In a stamping tool, steel strip is raised off the die to be fed and lowered for each stroke. This part carries and guides one edge of it. Heights are from the die plate's underside.

- Strip: 0.5 mm thick, edge 7.5 mm from the part's axis, running at height 51 while fed. The die face is at 45.
- The strip's front end may droop to the die face and must be picked up.
- The part slides in a 25 mm bush from 0 to 45. The bush stops it at the top and lifts out of a 34 mm hole, through which the part must follow.
- Below is a 32 mm hole with its floor at -25. A 20 mm spring pushes up with 34 N.
- The upper tool presses on the part's top and drives it down 6.5 mm, 30 times a minute. Its pocket is cut to suit.
- Yearly need: 64.

A round part needs no key, because a groove turned all round guides the strip at any angle. It is turned from O1, hardened to 56 HRC and ground to 24.96 mm for the bush.

The groove runs from 51 to 54 mm around a 14 mm neck, which gives the strip edge 0.5 mm of side play. Its flat floor reaches out to 17 mm diameter, so about 1 mm of strip rests on it. That is narrow, but the room goes to a cone that starts at 44.5 mm, under the die face, and lifts a drooping end. The groove's roof flares over 3 mm to lead down an end that comes in too high.

Above it a solid cap ends at 66 mm and takes the push of the upper tool.

The head is 29 mm wide, so it catches under the bush yet passes the 34 mm hole. At 18 mm high it leaves 7 mm of travel, 0.5 mm more than the stroke uses.

The part in CadQuery (millimetres):

```python
"""Guide lifter."""

import cadquery as cq

PLAY = 0.04  # running and slip fits, on the diameter
STRIP_W = 605
LIFT = 6
DIE_T = 45
LIFTER_Y = 310
LIFTER_D = 25
GROOVE_H = 3
LIFTER_CAP = 12
CONE_Z = DIE_T - 0.5
LEDGE_D = 17
FLARE_H = 3
NECK_D = 2 * LIFTER_Y - STRIP_W - 1
HEAD_D = 29
HEAD_H = 18


def turned(*profile):
    """A piece revolved about z from the corners (diameter, z) of its section."""
    return (
        cq.Workplane("XZ")
        .polyline([(d / 2, z) for d, z in profile])
        .close()
        .revolve(360, (0, 0, 0), (0, 1, 0))
    )


def barrel(d, z0, z1, edge=1):
    """The corners of one diameter, chamfered at both ends."""
    return [(d - 2 * edge, z0), (d, z0 + edge), (d, z1 - edge), (d - 2 * edge, z1)]


d, ledge = LIFTER_D - PLAY, DIE_T + LIFT
roof = ledge + GROOVE_H
top = roof + LIFTER_CAP

result = turned((0, -HEAD_H), (HEAD_D, -HEAD_H), (HEAD_D, 0), (d, 0), (d, CONE_Z), (LEDGE_D, ledge), (NECK_D, ledge),
                (NECK_D, roof), (LEDGE_D, roof), (d, roof + FLARE_H), *barrel(d, 0, top, 2)[2:], (0, top))
```
